A charging sleeve winds up a breaker's closing spring by pulling a catch on the cam shaft. Once the spring is past dead centre, the catch must come out, so that motor and hand lever run free. Design this catch; we build 1,500 breakers a year, with one in each.

Origin: shaft axis. The sleeve's driving face lies along x, from 17.5 to 22, and pushes toward -y. In front of it the sleeve is cut to a flat at x 17.5, which stops the nose; behind it the sleeve is round, 44 across.

- Pivot: a 12 mm pin on the cam shaft's arm at x 19.1, y 26.3, with 8.4 between its shoulders.
- Return spring: 5 to 16 N, on a 5 mm pin at x 28.5, y -5. It pulls the catch in.
- Release: a fixed flat edge, 48.5 from the shaft axis, must lift the catch clear of the sleeve. With the spring at dead centre, the end of this edge that the catch meets first is at x 20.4, y 44.2, before its corner is rounded to a radius of 2.

Charging takes 42 N m, or 42 / 0.0198 = 2.1 kN at the middle of the face. The catch engages at every charge and must not slip under load.

The catch is a hook in tension. The sleeve's pull passes about 0.6 mm outside the pivot and so draws the hook further in; the light spring only has to bring it home.

It is cut by laser from 8 mm 16MnCr5 and the face of its nose is milled. Then it is case-hardened to 60 HRC, 0.6 deep, against wear at nose and tail, and the 12 mm bore is ground. In the 8.4 between the shoulders it has 0.2 on each side.

The eye is 19 across. That leaves 3.5 of wall round the pin and 1 mm to the sleeve's rim. Beside the nose the shank is about 9.4 wide. The pull acts some 10 mm to one side of its middle, which makes about 210 MPa, well within this steel.

The tail reaches 52.5 from the shaft axis, 4 beyond the fixed edge. Passing under it, the tail turns the hook by up to 18°, and the nose leaves the sleeve. The tail meets the edge's end about 4° past dead centre, so the hook holds until then.

The part in build123d (millimetres):

```python
"""Dog. A hook on the cam shaft, with the origin at its pivot; the brief's y is z here. The pull of the sleeve's ratchet, 2.1 kN, draws it in; its tail lifts it out once the spring is past dead centre, so that motor and hand lever run free."""

from math import acos, atan2, cos, degrees, hypot, radians, sin, tan
from build123d import *

def polar(radius, angle, about=(0, 0)):
    return about[0] + radius * cos(radians(angle)), about[1] + radius * sin(radians(angle))


def heading(start, end):
    return degrees(atan2(end[1] - start[1], end[0] - start[0]))


PIN_D = 12
RATCHET_D = 44
RATCHET_ROOT = 17.5
DOG_T = 8
DOG_EYE_D = 19
DOG_PIVOT = polar(32.5, 54)
DOG_TAIL = polar(22, 102)
DOG_HOOK = (28.5, -5)
HOOK_PIN_D = 5


def outline(corners):
    """A face through corners (u, v) or (u, v, radius)."""
    if sum(a[0] * b[1] - a[1] * b[0] for a, b in zip(corners, corners[1:] + corners[:1])) < 0:
        corners = corners[::-1]
    points, runs, edges = [Vector(*c[:2]) for c in corners], [], []
    for k, (corner, here) in enumerate(zip(corners, points)):
        if len(corner) == 2:
            runs.append([here])
            continue
        back, on = (points[k - 1] - here).normalized(), (points[(k + 1) % len(points)] - here).normalized()
        half, r = acos(back.dot(on)) / 2, corner[2]
        runs.append([here + back * (r / tan(half)), here + (back + on).normalized() * (r / sin(half) - r), here + on * (r / tan(half))])
    for run, following in zip(runs, runs[1:] + runs[:1]):
        if len(run) == 3:
            edges.append(Edge.make_three_point_arc(*run))
        if (following[0] - run[-1]).length > 1e-6:
            edges.append(Edge.make_line(run[-1], following[0]))
    return Face(Wire(edges))


def arm(hub_radius, tip, tip_radius):
    """A lever's outline: two circles and their tangents."""
    way, spread = heading((0, 0), tip), degrees(acos((hub_radius - tip_radius) / hypot(*tip)))
    nose = [polar(tip_radius, way + a, tip) for a in (-spread, 0, spread)]
    heel = [polar(hub_radius, way + a) for a in (spread, 180, -spread)]
    return Face(Wire([Edge.make_three_point_arc(*nose), Edge.make_line(nose[2], heel[0]), Edge.make_three_point_arc(*heel), Edge.make_line(heel[2], nose[0])]))


stock = 0

root, back, front = RATCHET_D / 2 + 3, DOG_HOOK[0] + 6, DOG_HOOK[1] - 5.5
hook = [(RATCHET_ROOT, stock), (root, stock, 2), (root - 2.5, 9, 10), (14, 22), polar(DOG_EYE_D / 2 - 0.5, 15, DOG_PIVOT), (back, 2, 20), (back, front, 5), (root - 2, front, 3), (RATCHET_ROOT, -6, 2)]
with BuildPart() as dog:
    with BuildSketch(Plane.XZ):
        add([outline([(u - DOG_PIVOT[0], v - DOG_PIVOT[1], *rest) for u, v, *rest in hook]), arm(6, DOG_TAIL, 2.5)])
        Circle(DOG_EYE_D / 2)
        Circle(PIN_D / 2, mode=Mode.SUBTRACT)
        with Locations(Vector(DOG_HOOK) - Vector(DOG_PIVOT)):
            Circle(HOOK_PIN_D / 2, mode=Mode.SUBTRACT)
    extrude(amount=DOG_T / 2, both=True)

result = dog.part
```
